The window in our incubator door is a sealed double-glazed unit, and this part keeps its two panes 16 mm apart. It also stores the drying beads that prevent fog between them: about 80 cm³.

Sizes are centred on the panes, which are 220 × 518 mm with 35 mm corners. Sealant is poured round the outside of the part, into a channel 3 mm deep from the panes' edge. Through the door's skins one sees an area of 190 × 488 mm with 20 mm corners, and the part should stay out of that view. It is bonded to both panes.

One side of the window follows the chamber, from 4 to 60 °C; the other is at room temperature. We build 1000 doors a year, with one of these in each.

The panes need an even gap, and the beads need a container, so a hollow frame does both. I bend it from rectangular aluminium section, 6 mm wide and 16 mm across the gap, with 0.8 mm walls, and anodise it black. Aluminium bends cleanly but carries some heat from pane to pane at the edge, which I accept.

The frame measures 214 × 512 mm outside, which leaves the 3 mm channel for sealant. Inside it is 202 × 500 mm, 6 mm clear of the visible area on every side.

The corners have a radius of 29 mm to the middle of the section. That makes 32 mm outside, so the sealant stays 3 mm deep round the panes' 35 mm corners too.

The hollow is 4.4 × 14.4 mm over 1378 mm of length, or 87 cm³. Its ends meet in the middle of a short side. Fine holes that let the air reach the beads have yet to be pricked in the inner wall.

The part in FreeCAD (millimetres):

```python
"""Pane spacer."""

import FreeCAD as App
import Part
from FreeCAD import Vector

WINDOW = (190, 488)
WINDOW_R = 20
PANE_LAP = 15
SPACER = (6, 16)
SPACER_WALL = 0.8
JOINT_GAP = 0.1


def window(grow):
    return WINDOW[0] + 2 * grow, WINDOW[1] + 2 * grow, WINDOW_R + grow


def block(grow, depth):
    w, h, r = window(grow)
    box = Part.makeBox(w, h, depth, Vector(-w / 2, -h / 2, -depth / 2))
    return box.makeFillet(r, [e for e in box.Edges if e.BoundBox.ZLength > depth / 2])


def hoop(width, depth):
    """A closed frame that is butt-jointed in the middle of one side."""
    middle = PANE_LAP - SPACER[0]
    frame = block(middle + width / 2, depth).cut(block(middle - width / 2, depth))
    joint = Part.makeBox(JOINT_GAP, WINDOW[1], 2 * depth, Vector(-JOINT_GAP / 2, 0, -depth))
    return frame.cut(joint)


outside = hoop(*SPACER)
inside = hoop(*(size - 2 * SPACER_WALL for size in SPACER))

result = outside.cut(inside)
Part.show(result)
```
